Please design the cylindrical middle of a hand-held air tank. Datum: its axis and mid-length; angles run from the top towards the front.

- Two domed ends close it. Their rims, 247.1 mm across, slip inside; beyond the joint they are 253 mm outside, and the cylinder should run flush with that.
- At mid-length on top sits an outlet with a 49 mm port and a 56 mm saddle.
- Three threaded bosses have pilots 27 mm across and shoulders of 30 mm. Two are on top, 105 mm each side of mid-length; one is at mid-length, 50 degrees to the front.
- A handle is fixed along the front at 90 degrees and passes on 400 N.

It holds at least 12.5 litres and is no longer than 340 mm. Pressure is 1.0 MPa, with a proof test at 1.5. It is used outdoors. We need 4,000 a year.

The ends settle the diameter and leave less than 3 mm for the wall; the length is mine. At 292 mm the cylinder holds 14.1 litres. I use S235 sheet of 2.66 mm: the inside comes to 247.7 mm, which leaves the ends' rims 0.3 mm of clearance all round, and hoop stress at proof is 1.5 x 125 / 2.66 = 71 MPa.

The blank is laser cut flat with all four ports, then rolled and closed with one butt weld. That seam runs along the back, a quarter turn from the top ports, so no port cuts into it.

The outlet's hole matches its 49 mm port. The boss holes are slightly oval, 27.3 mm along the tank and 27.7 mm round it, because rolling narrows a hole's inner edge in that direction. The 30 mm shoulders still cover them. Powder coat protects the outside after welding.

The part in FreeCAD (millimetres):

```python
"""Shell. Rolled sheet; the butt weld runs along the back"""

import FreeCAD as App
import Part
from FreeCAD import Vector

TANK_R, SHELL_L = 126.5, 292
WALL = 2.66  # 12 gauge
WELD_GAP = 0.3
STUB_PORT = 49
PILOT_D = 27
PILOT_OVAL = 0.4
BOSS_X, FILL_ANGLE = 105, 50

# Running towards -X puts the cylinder seams at the bottom, clear of the ports
end, axis = Vector(SHELL_L / 2, 0, 0), Vector(-1, 0, 0)
part = Part.makeCylinder(TANK_R, SHELL_L, end, axis).cut(
    Part.makeCylinder(TANK_R - WALL, SHELL_L, end, axis)
)

stub = Part.makeCylinder(STUB_PORT / 2, 2 * TANK_R)

# Oval cutter, long way along Y
r = (PILOT_D + WELD_GAP) / 2
s = PILOT_OVAL / 2
outline = Part.Wire([
    Part.LineSegment(Vector(r, -s, 0), Vector(r, s, 0)).toShape(),
    Part.Arc(Vector(r, s, 0), Vector(0, s + r, 0), Vector(-r, s, 0)).toShape(),
    Part.LineSegment(Vector(-r, s, 0), Vector(-r, -s, 0)).toShape(),
    Part.Arc(Vector(-r, -s, 0), Vector(0, -s - r, 0), Vector(r, -s, 0)).toShape(),
])
oval = Part.Face(outline).extrude(Vector(0, 0, 2 * TANK_R))

pilots = [oval.translated(Vector(x, 0, 0)) for x in (-BOSS_X, BOSS_X)]

fill = oval.rotated(Vector(0, 0, 0), Vector(1, 0, 0), FILL_ANGLE)

result = part.cut([stub, *pilots, fill])
Part.show(result)
```
